At the back of a welding carriage, a clamp holds two heavy torch cables. This part joins the clamp to a post, and lets the operator set its direction and its tilt. The datum is the middle of the post's top; z is up.

- Post: 24 x 16 mm, with an M6 thread in its top, 12 mm deep. This part must be able to face any way on it.
- Clamp: hangs at one side on a tab, 8 mm thick with a 6.6 mm hole, held by an M6 screw. From that hole the tab reaches up to 9.3 mm. Its jaws begin 15 mm from the hole and overhang this part. It must tilt from 40 degrees behind upright to level, and never touch the post.
- Cable pull: 100 N, up to 71 mm from the tab's hole.
- Both settings are made with a hexagon key and must stay.
- Outdoors. 200 a year.

Two settings at right angles need two screws that cross without meeting. I put both in one block, milled from three sides in 6061-T6 and anodised.

The upright M6 screw clamps the block to the post. Its head lies in an 11 mm counterbore, 20 mm above the post, so an M6 x 30 screw has 10 mm of thread below.

The tab's screw has a cross thread, 10 mm up and 10 mm behind the first. At that height the tab, with its 9.3 mm reach, clears the post's top in every direction. Between the two holes 3.7 mm of metal remains. The thread runs right through the 24 mm width. The upper rear corner is cut off, or the jaws would strike it.

At worst, tilted 40 degrees, the pull acts 64 mm above the post, with 6.4 N m. The upright screw, at some 6 kN over half the post's 16 mm depth, resists 48 N m. Direction and tilt are both held against turning by friction alone, and must be tested.

The part in build123d (millimetres):

```python
"""Swivel."""

from build123d import *

X, Y, Z = Vector(1, 0, 0), Vector(0, 1, 0), Vector(0, 0, 1)
CUT = Mode.SUBTRACT
CLEARANCE = {2.5: 2.9, 3: 3.4, 4: 4.5, 5: 5.5, 6: 6.6, 8: 9}
COUNTERBORE = {2.5: 5.2, 3: 6.5, 4: 8, 5: 10, 6: 11}
SWIVEL_W = 24
SWIVEL_PIVOT = (10, 10)
SWIVEL_SEAT = 20


def facing(at, way):
    return Location(Plane(Vector(at), z_dir=way))


def on_x(x, points):
    return [(x, y, z) for y, z in points]


def rod(points, way, d, length, mode=Mode.ADD, skip=0):
    with Locations(*[facing(Vector(p) + way * skip, way) for p in points]):
        Cylinder(d / 2, length, align=(Align.CENTER, Align.CENTER, Align.MIN), mode=mode)


def drilled(points, way, d, depth):
    rod(points, way, d, depth, CUT)


def cleared(points, way, screw, through):
    drilled(points, way, CLEARANCE[screw], through)


def counterbored(points, way, screw, through, depth):
    cleared(points, way, screw, through)
    drilled(points, way, COUNTERBORE[screw], depth)


def outline(points, plane=Plane.XY):
    """A sketch through corners (u, v) or (u, v, radius)."""
    with BuildSketch(plane) as sketch:
        Polygon(*[p[:2] for p in points], align=None)
        for u, v, radius in (p for p in points if len(p) > 2):
            fillet(sketch.vertices().sort_by_distance((u, v, 0))[0], radius)
    return sketch.sketch


def prism(axis, start, end, points, mode=Mode.ADD):
    """An outline pushed along an axis. Its corners are (y, z), (x, z) or (x, y)."""
    plane, way = {"x": (Plane.YZ.offset(start), X), "y": (Plane.XZ.offset(-start), Y), "z": (Plane.XY.offset(start), Z)}[axis]
    extrude(outline(points, plane), end - start, dir=way, mode=mode)


with BuildPart() as part:
    prism("x", -SWIVEL_W / 2, SWIVEL_W / 2, [(-16, 0), (19, 0), (19, 20, 2), (6, 31, 2), (-16, 31, 4)])
    counterbored([(0, 0, 31)], -Z, 6, 31, 31 - SWIVEL_SEAT)
    drilled(on_x(SWIVEL_W / 2, [SWIVEL_PIVOT]), -X, 6, SWIVEL_W)  # M6

result = part.part
```
